Two long M2 screws run through a motor's winding slots into threaded metal lugs. Each needs a guide that also insulates it and its lug from the coils. Measure from the lug's top, on the screw's axis; z runs toward the screw's head, x outward from the motor's centre.

The lug is 4 mm across, drafted 5°, and joined to the wall on its outer side. The stator lies from z 1.7 to 8.7. Coil sides are 1.9 mm from the axis on both flanks; the coils' heads reach down to z 0.3, with corners rounded to 1.3 mm. The slot's lined back is at x 1.75. Its mouth, 1.05 mm wide, runs inward from x -2.9; the rotor starts at x -4.5. The guide must key the stator to the lug through this mouth. An insulator's rim lies at z 1.1, beyond x 1.75. The front cover is at z 10.8.

It is inserted from the lug's end after winding. Coils reach 90 °C. 100,000 a year.

Guiding, insulating and keying can be one small moulding; PA6 gives a little where it is pushed in.

The tube is 3.4 mm across, 0.2 mm from the coils, and 10.4 mm long, so it ends 0.4 mm short of the front cover. Its bore is 2.1 mm at the throat, with a 2.5 mm funnel to catch the screw's tip.

At the other end a hood reaches 0.9 mm down over the lug with 0.05 mm of play. It is open outward, where the lug joins the wall, and coned above to pass the coils' rounded heads.

A tongue runs inward to x -3.8, into the slot's mouth but 0.7 mm short of the rotor. It is 1.11 mm wide at its root and tapers by 0.5° a side. It therefore enters freely and is about 0.03 mm tight where it meets the stator's rear face. A heel on the outer side stops against the insulator's rim, so the sleeve can't slide far forward.

The model, in FreeCAD:

```python
"""Screw sleeve. Leads a tie screw between two coils to its thread, and hoods the lug; +x is outward and z runs forward."""

import FreeCAD as App
import Part
from FreeCAD import Vector
from math import hypot, radians, sqrt, tan

INNER_DRAFT = 5
LUG_D = 4
WALL = 0.6
LINER_DRAFT = 0.5
SLEEVE_D, SLEEVE_BORE, SLEEVE_LENGTH, FUNNEL_D, FUNNEL_DEPTH, SLEEVE_EDGE = 3.4, 2.1, 10.4, 2.5, 0.5, 0.1
HOOD_PLAY, HOOD_DEPTH, HOOD_CONE, HOOD_END = 0.05, 0.9, 1.2, 1.2  # the hood covers the lug toward the coils
TONGUE_WIDTH, TONGUE_LENGTH = 1.11, 3.8  # a push fit in the slot's mouth, which keys the stack to the lugs
HEEL_WIDTH, HEEL_LENGTH, HEEL_TOP = 1.6, 2.4, 0.9  # stops on the rear insulator
FOOT_INSET = 0.001  # keeps the arcs in the tongue's inner corners from vanishing at the foot


def slope(angle):
    return tan(radians(angle))


def section(corners):
    """Half of an axial section, from corners (r, z)."""
    points = [Vector(r, 0, z) for r, z in corners]
    return Part.Face(Part.makePolygon(points + points[:1]))


def outline(inset, z):
    """The outline of tube and tongue at height z, moved inward by inset, with arcs about the inner corners."""
    radius, half = SLEEVE_D / 2, TONGUE_WIDTH / 2
    corner = sqrt(radius**2 - half**2)
    scale = (radius - inset) / radius
    # halfway between the directions to the tube's axis and to the tongue's middle
    dx, dy = corner / radius, half / radius + 1
    length = hypot(dx, dy)
    mid_x, mid_y = -corner + inset * dx / length, half - inset * dy / length

    end_left = Vector(-TONGUE_LENGTH + inset, half - inset, z)
    side_left = Vector(-corner, half - inset, z)
    tube_left = Vector(-corner * scale, half * scale, z)
    tube_right = Vector(-corner * scale, -half * scale, z)
    side_right = Vector(-corner, -half + inset, z)
    end_right = Vector(-TONGUE_LENGTH + inset, -half + inset, z)
    return Part.Wire([
        Part.LineSegment(end_left, side_left).toShape(),
        Part.Arc(side_left, Vector(mid_x, mid_y, z), tube_left).toShape(),
        Part.Arc(tube_left, Vector(radius - inset, 0, z), tube_right).toShape(),
        Part.Arc(tube_right, Vector(mid_x, -mid_y, z), side_right).toShape(),
        Part.LineSegment(side_right, end_right).toShape(),
        Part.LineSegment(end_right, end_left).toShape(),
    ])


inside, throat = LUG_D / 2 + HOOD_PLAY, SLEEVE_LENGTH - FUNNEL_DEPTH
mouth, outside = inside + HOOD_DEPTH * slope(INNER_DRAFT), inside + WALL

hood = section([(0, 0), (inside, 0), (mouth, -HOOD_DEPTH), (outside, -HOOD_DEPTH), (outside, 0), (SLEEVE_D / 2 - HOOD_PLAY, HOOD_CONE), (0, HOOD_CONE)])
hood = hood.revolve(Vector(0, 0, 0), Vector(0, 0, 1), 360)
hood = hood.cut(Part.makeBox(LUG_D, 2 * outside + 2, HOOD_DEPTH + HOOD_CONE + 2, Vector(HOOD_END, -outside - 1, -HOOD_DEPTH - 1)))
# the hood opens toward the wall, as the lug runs into it
hood = hood.cut(Part.makeBox(LUG_D, 2 * mouth, HOOD_DEPTH, Vector(0, -mouth, -HOOD_DEPTH)))

# tube and tongue
edge_z = SLEEVE_LENGTH - SLEEVE_EDGE
tube = Part.makeLoft([
    outline(FOOT_INSET, 0),
    outline(edge_z * slope(LINER_DRAFT), edge_z),
    outline(edge_z * slope(LINER_DRAFT) + SLEEVE_EDGE, SLEEVE_LENGTH),
], True, True)

heel = Part.makeBox(HEEL_LENGTH, HEEL_WIDTH, HEEL_TOP, Vector(0, -HEEL_WIDTH / 2, 0))
sleeve = hood.fuse(tube).removeSplitter()
sleeve = sleeve.fuse(heel).removeSplitter()

bore = Part.makeCone(SLEEVE_BORE / 2 + throat * slope(LINER_DRAFT), SLEEVE_BORE / 2, throat)
funnel = Part.makeCone(SLEEVE_BORE / 2, FUNNEL_D / 2, FUNNEL_DEPTH, Vector(0, 0, throat))
sleeve = sleeve.cut(bore).cut(funnel).removeSplitter()

result = sleeve
Part.show(result)
```
